Children should see the works through this housing of a toy's solar drive, 30,000 a year, which sits on a 10 mm wide beam or hangs by either side on the kit's 8.0 mm holes at 10 mm pitch. From the output axis, at mid-width, the beam's top is 15 mm below and has free holes 0 and 20 mm ahead, the latter filled from below to 4.8 mm of its 10 mm depth; the motor, 24.4 mm across and 12.3 mm long with a 6.2 mm front boss, lies crosswise 20 mm ahead and 1.2 mm below, and a gear pin, stepped from 1.5 to 2.5 mm and with a 3.6 mm head, 10.5 mm ahead and 4.4 mm above. The output turns on 6.0 mm journals in both sides and its gear has a 6.4 mm hub, the lid's 60 x 30.4 mm rim lies 14.2 mm above with six hooks that catch 4.5 mm lower, and a thumb presses with 50 N.

It has to be clear and tough, so I mould it in polycarbonate with 1.5 mm walls and 1° of draft. Steady stress cracks this material, and that shapes every joint. The mounting pegs, two below and three on each side, are thin tubes with only two lobes, which spring oval. They are 4.8 mm long, so two can share a hole. The gear pin's seat is 0.05 mm larger than the pin, for glue, and 0.25 mm larger round its head.

Inside, two cheeks and a cradle locate the motor. Six small crush ribs take up its tolerance, and a slot in the middle wall receives its front boss, so it drops in from above. A saddle holds the output gear until its axle is in.

The journals run in 6.18 mm holes with flat bosses round them. Each hook has a 5 x 1.6 mm window. A tube with an 8 mm bore crosses the front.

The core forms the inside. Side slides form the side pegs, bores and side windows, and end slides the end windows.

The part in build123d (millimetres):

```python
"""Case. The output axis runs along y at x = 0, z = 52; x points ahead, z up, and y = 0 is mid-width."""

from math import acos, atan2, cos, dist, radians, sin, tan
from build123d import *

DRAFT = 0.5
LEAN = tan(radians(DRAFT))
LEAD_IN = 0.3
VEE_BASE = 0.4                                      # half the width of a V rib or crease
GRID = 10                                           # hole pitch, and the side of a rod
HOLE = 8                                            # at its waist
RUN_PLAY = 0.25                                     # round the gear pin's head, on the diameter
PEG_GRIP, PEG_RELIEF = 0.1, 0.14                    # interference over the lobes and play between them, at the hole's waist
LOBE_COUNT, LOBE_R = 3, 3.2
CASE_LOBES, CASE_PEG_GRIP = 2, 0.12                 # PC crazes under steady stress, so the case's pegs only spring oval, across the rod
PEG_BORE, PEG_LENGTH, PEG_LEAD = 5.8, 4.8, 0.8      # two short pegs can share a hole
WHEEL_D = 44
KIT_MODULE = 1
RED_TEETH = 20
BLUE_TEETH = 40
AXLE_Z = WHEEL_D / 2
OUTPUT = (0, AXLE_Z + KIT_MODULE * (RED_TEETH + BLUE_TEETH) / 2)
UPPER_Z = AXLE_Z + GRID
CASE_X, CASE_L, CASE_W = 18, 60, 30.4
CASE_WALL, CASE_CORNER, CASE_DRAFT = 1.5, 3, 1
FLOOR_Z, SEAM_Z = UPPER_Z + GRID / 2, 66.2
FLOOR_CURVE, CHIN_X = 10, 43.7                      # the chin is the front wall under the cross tube
SIDE_PEG_XS, SIDE_PEG_Z = (0, 2 * GRID, 4 * GRID), OUTPUT[1] + GRID
BASE_PEG_XS = (0, 2 * GRID)
TUBE_X, TUBE_D, TUBE_L, TUBE_EDGE = 47.5, 10.4, 30.6, 0.4
RELIEF_D, RELIEF_Y = 13.4, 14.55                    # the side wall is sunk round each end of the tube
THRUST_D = 8.4                                      # flat boss that the shoulder behind a journal runs on
RIB, RIB_TOP_Z = 1.5, 59.4                          # thickness at the floor, and top
FLOOR_RIB_Z = 45                                    # top of the rib under the output
SADDLE_Y, SADDLE_W, SADDLE_GAP = -2, 9.6, 0.3       # the output gear's hub lies in it until the axle is in
CRUSH, CRUSH_LEAD = 0.2, 0.8                        # ribs that grip the motor for good: interference, run-out
STOP_W = 2.6
CRADLE_YS, CRADLE_TOP_Z, CRADLE_GAP = (-8.5, -2.5), 50, 8
MOTOR_END_PLAY = 0.15                               # taken up by crush ribs
BOSS_PLAY, SLOT_ANGLE = 0.1, 88.5                   # slot for the motor's front boss
PIN_RIB_W, PIN_RIB_Y = 5, 12.1
SIDE_HOOK_XS = (GRID, 3 * GRID)
BARB_Z = 61.7
WINDOW_W, WINDOW_H = 5, 1.6
PANEL_W, PANEL_DEPTH, PANEL_MARGIN = 6.4, 0.4, 0.3
MOTOR, MOTOR_FACE_Y = (2 * GRID, 50.8), 0.4
MOTOR_D = 24.4
MOTOR_L = 12.3
CAN_WALL = 0.5
MOTOR_BOSS_D = 6.2
SMALL_TEETH, COMPOUND_TEETH, OUTPUT_TEETH = 8, 36, 30
FIRST_MODULE, SECOND_MODULE = 0.5, 0.6
COMPOUND_Y, COMPOUND_SMALL_W, COMPOUND_LARGE_W = 2, 4.4, 1.6
OUTPUT_HUB_D = 6.4
PIN_D = 1.5
PIN_BODY_D = 2.5
PIN_HEAD_D = 3.6
PIN_SEAT_Y = 14.3
END_FLOAT = 0.2
GLUE_GAP = 0.05                                                     # on the diameter: steel is glued into PC, which cracks round a tight pin
JOURNAL_D = 6
JOURNAL_PLAY = 0.18                                                 # 0.2 with the journal's draft
FIRST_CENTRES, SECOND_CENTRES = FIRST_MODULE * (SMALL_TEETH + COMPOUND_TEETH) / 2, SECOND_MODULE * (SMALL_TEETH + OUTPUT_TEETH) / 2
SPAN = dist(MOTOR, OUTPUT)
COMPOUND_LINE = atan2(MOTOR[1] - OUTPUT[1], MOTOR[0] - OUTPUT[0]) + acos((SPAN ** 2 + SECOND_CENTRES ** 2 - FIRST_CENTRES ** 2) / (2 * SPAN * SECOND_CENTRES))
COMPOUND = (OUTPUT[0] + SECOND_CENTRES * cos(COMPOUND_LINE), OUTPUT[1] + SECOND_CENTRES * sin(COMPOUND_LINE))
PIN_Y = COMPOUND_Y + COMPOUND_SMALL_W + COMPOUND_LARGE_W + END_FLOAT
PIN_BORES = [(MOTOR_FACE_Y, PIN_D + GLUE_GAP), (PIN_Y, PIN_BODY_D + GLUE_GAP), (PIN_SEAT_Y, PIN_HEAD_D + RUN_PLAY)]     # in the case: from y outward, diameter
BOTTOM, TOP = (Align.CENTER, Align.CENTER, Align.MIN), (Align.CENTER, Align.CENTER, Align.MAX)


def corner(sketch, point):
    """The sketch's vertex nearest to a point."""
    return sketch.vertices().sort_by_distance(point)[0]


def hook_planes():
    """A plane at the seam for each of the six hooks: origin on the case's outer face, x outward, y up."""
    sides = [((x, s * CASE_W / 2, SEAM_Z), (0, s, 0)) for x in SIDE_HOOK_XS for s in (-1, 1)]
    ends = [((CASE_X + s * CASE_L / 2, 0, SEAM_Z), (s, 0, 0)) for s in (-1, 1)]
    return [Plane(at, x_dir=out, z_dir=Vector(out).cross(Vector(0, 0, 1))) for at, out in sides + ends]


def across(y):
    """The plane at y with x along the car and its own y up; it extrudes toward -y."""
    return Plane.XZ.offset(-y)


def vee(crest, way):
    """V-shaped rib or groove along z whose crest runs through these (x, z); way is 1 if it points to +x, -1 if to -x."""
    with BuildPart() as rib:
        for x, z in crest:
            with BuildSketch(Plane.XY.offset(z)):
                with Locations((x - way * VEE_BASE, 0)):
                    RegularPolygon(VEE_BASE, 4)
        loft(ruled=True)
    return rib.part


def peg(plane, length=PEG_LENGTH, sunk=0, lobes=LOBE_COUNT, grip=PEG_GRIP):
    """The kit's hollow peg, standing on the plane and rooted sunk below it; one lobe points along the plane's -x."""
    crest, body, below, above = (HOLE + grip) / 2, (HOLE - PEG_RELIEF) / 2, (GRID / 2 + sunk) * LEAN, GRID / 2 * LEAN
    tip = (crest + 2 * below, length)
    with BuildPart() as post:
        with Locations((0, 0, -sunk)):
            Cone(body + below, body - above, GRID + sunk, align=BOTTOM)
            with PolarLocations(crest - LOBE_R, lobes, start_angle=180):
                Cone(LOBE_R + below, LOBE_R - above, GRID + sunk, rotation=(0, 0, 180), align=BOTTOM)
        # Bore and rounded tip
        with BuildSketch(Plane.XZ) as section:
            Polygon((PEG_BORE / 2, -sunk), (tip[0], -sunk), tip, (PEG_BORE / 2 + (length + sunk) * LEAN, length), align=None)
            fillet(corner(section, tip), PEG_LEAD)
        revolve(axis=Axis.Z, mode=Mode.INTERSECT)
    return plane * post.part


def tub(inset):
    """The case's body, inset from its outer faces: wide at the seam, stepped in under the cross tube, round at both ends of the floor."""
    rear, front, floor, top = CASE_X - CASE_L / 2 + inset, CASE_X + CASE_L / 2 - inset, FLOOR_Z + inset, SEAM_Z
    with BuildPart() as lower:
        with BuildSketch(Plane.XY.offset(top)):
            with Locations((rear, 0)):
                Rectangle(CHIN_X - inset - rear, CASE_W - 2 * inset, align=(Align.MIN, Align.CENTER))
        extrude(amount=floor - top, taper=CASE_DRAFT)
        fillet(lower.edges().group_by(Axis.Z)[0].filter_by(Axis.Y), FLOOR_CURVE - inset)
        sides = lower.faces().sort_by(Axis.Y)
        fillet([e for f in (sides[0], sides[-1]) for e in f.edges() if e.center().Z < OUTPUT[1] + GRID], CASE_CORNER - inset)
    with BuildPart() as body:
        with BuildSketch(Plane.XY.offset(top)):
            with Locations((CASE_X, 0)):
                RectangleRounded(front - rear, CASE_W - 2 * inset, CASE_CORNER - inset)
        extrude(amount=OUTPUT[1] - top, taper=CASE_DRAFT)
        split(bisect_by=Plane.YZ.offset(CASE_X))
        add(lower.part)
    return body.part


def cross_tube(diameter, length, taper, edge=0):
    """The cross tube's outside or bore, drafted from its middle to both ends."""
    with BuildPart() as tube:
        with Locations(Location((TUBE_X, 0, OUTPUT[1]), (90, 0, 0))):
            Cone(diameter / 2, diameter / 2 - length / 2 * tan(radians(taper)), length / 2, align=BOTTOM)
        if edge:
            fillet(tube.edges().group_by(Axis.Y)[0], edge)
        mirror(about=Plane.XZ)
    return tube.part


cheek = MOTOR_D / 2 + RIB / 2
crest = [((z - MOTOR[1]) * LEAN - CRUSH / 2, z) for z in (FLOOR_Z, RIB_TOP_Z - 3 * CRUSH_LEAD)]
motor_rib = vee(crest + [(VEE_BASE, RIB_TOP_Z)], -1)
with BuildPart() as ribs:
    # Cradle that the motor lies in
    with BuildSketch(Plane.XY.offset(FLOOR_Z)):
        with Locations([(MOTOR[0] + s * (cheek + CRADLE_GAP / 2) / 2, y) for s in (-1, 1) for y in CRADLE_YS]):
            Rectangle(cheek - CRADLE_GAP / 2, RIB)
    extrude(amount=CRADLE_TOP_Z - FLOOR_Z, taper=DRAFT)
    with Locations(Location((MOTOR[0], 0, MOTOR[1]), (90, 0, 0))):
        Cylinder(MOTOR_D / 2, CASE_W, mode=Mode.SUBTRACT)
    # Rib across the floor under the output, and the saddle for the output gear's hub
    with BuildSketch(Plane.XY.offset(FLOOR_Z)):
        with Locations((OUTPUT[0], SADDLE_Y)):
            Rectangle(RIB, CASE_W / 2, align=(Align.CENTER, Align.MAX))
    extrude(amount=FLOOR_RIB_Z - FLOOR_Z, taper=DRAFT)
    with BuildSketch(Plane.XY.offset(FLOOR_Z)):
        with Locations((OUTPUT[0], SADDLE_Y)):
            Rectangle(SADDLE_W, RIB)
    extrude(amount=OUTPUT[1] - RIB - FLOOR_Z, taper=DRAFT)
    with Locations(Location((OUTPUT[0], 0, OUTPUT[1]), (90, 0, 0))):
        Cylinder(OUTPUT_HUB_D / 2 + SADDLE_GAP, CASE_W, mode=Mode.SUBTRACT)
    # Two cheeks, the middle wall, stops behind the motor's rear plate, and the rib that holds the gear pin
    with BuildSketch(Plane.XY.offset(FLOOR_Z)):
        with Locations([(MOTOR[0] + s * cheek, MOTOR_FACE_Y + RIB) for s in (-1, 1)]):
            Rectangle(RIB, CASE_W / 2 + RIB, align=(Align.CENTER, Align.MAX))
        with Locations((MOTOR[0], MOTOR_FACE_Y)):
            Rectangle(2 * cheek, RIB, align=(Align.CENTER, Align.MIN))
        with Locations([(MOTOR[0] + s * (cheek - STOP_W / 2), MOTOR_FACE_Y - MOTOR_L - MOTOR_END_PLAY) for s in (-1, 1)]):
            Rectangle(STOP_W, 2 * RIB, align=(Align.CENTER, Align.MAX))
        with Locations((COMPOUND[0], PIN_RIB_Y)):
            Rectangle(PIN_RIB_W, 2 * RIB, align=(Align.CENTER, Align.MIN))
    extrude(amount=RIB_TOP_Z - FLOOR_Z, taper=DRAFT)
    # Crush ribs: two on each cheek grip the can at its widest, one on each stop presses it to the middle wall
    for s in (-1, 1):
        add([Location((MOTOR[0] + s * MOTOR_D / 2, y), 90 - s * 90) * motor_rib for y in CRADLE_YS])
        add(Location((MOTOR[0] + s * (MOTOR_D / 2 - 2 * CAN_WALL), MOTOR_FACE_Y - MOTOR_L), -90) * motor_rib)
    with BuildSketch(across(0)):
        with Locations(MOTOR):
            Circle((MOTOR_BOSS_D + BOSS_PLAY) / 2)
            Trapezoid(MOTOR_BOSS_D + BOSS_PLAY + 2 * GRID / tan(radians(SLOT_ANGLE)), GRID, SLOT_ANGLE, rotation=180, align=(Align.CENTER, Align.MAX))
    extrude(amount=-2 * RIB, mode=Mode.SUBTRACT)
    add(tub(CASE_WALL / 2), mode=Mode.INTERSECT)
with BuildPart() as room:
    add(tub(CASE_WALL))
    add(cross_tube(TUBE_D, TUBE_L, DRAFT), mode=Mode.SUBTRACT)
with BuildPart() as case:
    add(tub(0))
    for s in (-1, 1):
        with Locations(Plane((TUBE_X, s * RELIEF_Y, OUTPUT[1]), z_dir=(0, s, 0))):
            Cone(RELIEF_D / 2 - CASE_WALL / 2, RELIEF_D / 2 + CASE_WALL / 2, CASE_WALL, align=BOTTOM, mode=Mode.SUBTRACT)
        with Locations(Plane((OUTPUT[0], s * CASE_W / 2, OUTPUT[1]), z_dir=(0, s, 0))):
            Cylinder(THRUST_D / 2, CASE_WALL / 2, align=TOP)
        for x in SIDE_PEG_XS:
            add(peg(Plane((x, s * CASE_W / 2, SIDE_PEG_Z), x_dir=(0, 0, 1), z_dir=(0, s, 0)), sunk=1, lobes=CASE_LOBES, grip=CASE_PEG_GRIP))
    add(cross_tube(TUBE_D, TUBE_L, DRAFT, TUBE_EDGE))
    for x in BASE_PEG_XS:
        add(peg(Plane((x, 0, FLOOR_Z), x_dir=(0, 1, 0), z_dir=(0, 0, -1)), sunk=1, lobes=CASE_LOBES, grip=CASE_PEG_GRIP))
    add(room.part, mode=Mode.SUBTRACT)
    add(ribs.part)
    add(cross_tube(HOLE, TUBE_L + 1, -DRAFT), mode=Mode.SUBTRACT)
    # Bearings of the output's two journals, and the gear pin's stepped seat
    with Locations([Plane((OUTPUT[0], s * CASE_W / 2, OUTPUT[1]), z_dir=(0, s, 0)) for s in (-1, 1)]):
        CounterSinkHole((JOURNAL_D + JOURNAL_PLAY) / 2, (JOURNAL_D + JOURNAL_PLAY) / 2 + LEAD_IN, 2 * CASE_WALL, 90)
    for y, diameter in PIN_BORES:
        with BuildSketch(across(y)):
            with Locations(COMPOUND):
                Circle(diameter / 2)
        extrude(amount=-CASE_W, mode=Mode.SUBTRACT)
    # A sunk panel with a window for each hook
    sill = BARB_Z - SEAM_Z - WINDOW_H
    for plane in hook_planes():
        with Locations(plane):
            with Locations((-PANEL_DEPTH, sill - PANEL_MARGIN)):
                Box(CASE_WALL, GRID, PANEL_W, align=(Align.MIN, Align.MIN, Align.CENTER), mode=Mode.SUBTRACT)
            with Locations((0, sill)):
                Box(3 * CASE_WALL, WINDOW_H, WINDOW_W, align=(Align.CENTER, Align.MIN, Align.CENTER), mode=Mode.SUBTRACT)

result = case.part
```
